The tilting camera of a cheap pocket drone needs a ring round its lens that holds the window in and looks like part of a metal camera.

Measure from the head's flat front face, on the lens axis. A round snout, 14.45 mm across, stands 1.6 mm out of that face. The window lies on the snout's end: a disc 14.4 mm across and 1.0 mm thick. It must not rattle, although the parts vary by a tenth or so. Keep a clear opening of at least 11 mm in front of it.

The head swings in a well 18.6 mm wide. When it looks straight down, the well's rear wall is 9.6 mm from the lens axis. The ring is the first thing to meet a wall in a crash. 200,000 a year.

A ring 17 mm across leaves 0.8 mm a side in the well and 1.1 mm to its rear wall. I mould it in ABS, which takes glue and paint, and paint it metallic grey; the bore is masked so that the glue meets bare plastic.

The 14.6 mm bore has 0.15 mm of play on the snout for the glue. At 2.6 mm from the face a shoulder bears on the window. The ring's own rear edge stops 0.1 mm short of the head, so with a tenth of error the shoulder still presses on the window first, and it doesn't rattle.

The mouth is 13 mm across, which leaves a shoulder 0.7 mm wide on the window's rim, and flares to 14.6 mm at the front to keep out of the picture. The whole ring is 3.5 mm long. Its outer front edge is bevelled by 0.4 mm, so that a knock doesn't land on a sharp painted corner.

CAD program (build123d, mm):

```python
"""Bezel. Along z, from the head's face; it stands just clear of it, so that it always bears on the window."""

from build123d import *

SEAM_GAP = 0.1
BEZEL_D, BEZEL_L, BEZEL_MOUTH = 17, 3.6, 13
BEZEL_BORE, SNOUT_L, WINDOW_T = 14.6, 1.6, 1.0

seat = SNOUT_L + WINDOW_T
with BuildPart() as bezel:
    with BuildSketch(Plane.XZ):
        Polygon((BEZEL_BORE / 2 + 0.2, SEAM_GAP), (BEZEL_D / 2, SEAM_GAP), (BEZEL_D / 2 - 0.05, BEZEL_L - 0.4), (BEZEL_D / 2 - 0.45, BEZEL_L), (BEZEL_MOUTH / 2 + 0.8, BEZEL_L), (BEZEL_MOUTH / 2, seat + 0.4),
                (BEZEL_MOUTH / 2, seat), (BEZEL_BORE / 2, seat), (BEZEL_BORE / 2, SEAM_GAP + 0.2), align=None)
    revolve(axis=Axis.Z)

result = bezel.part
```
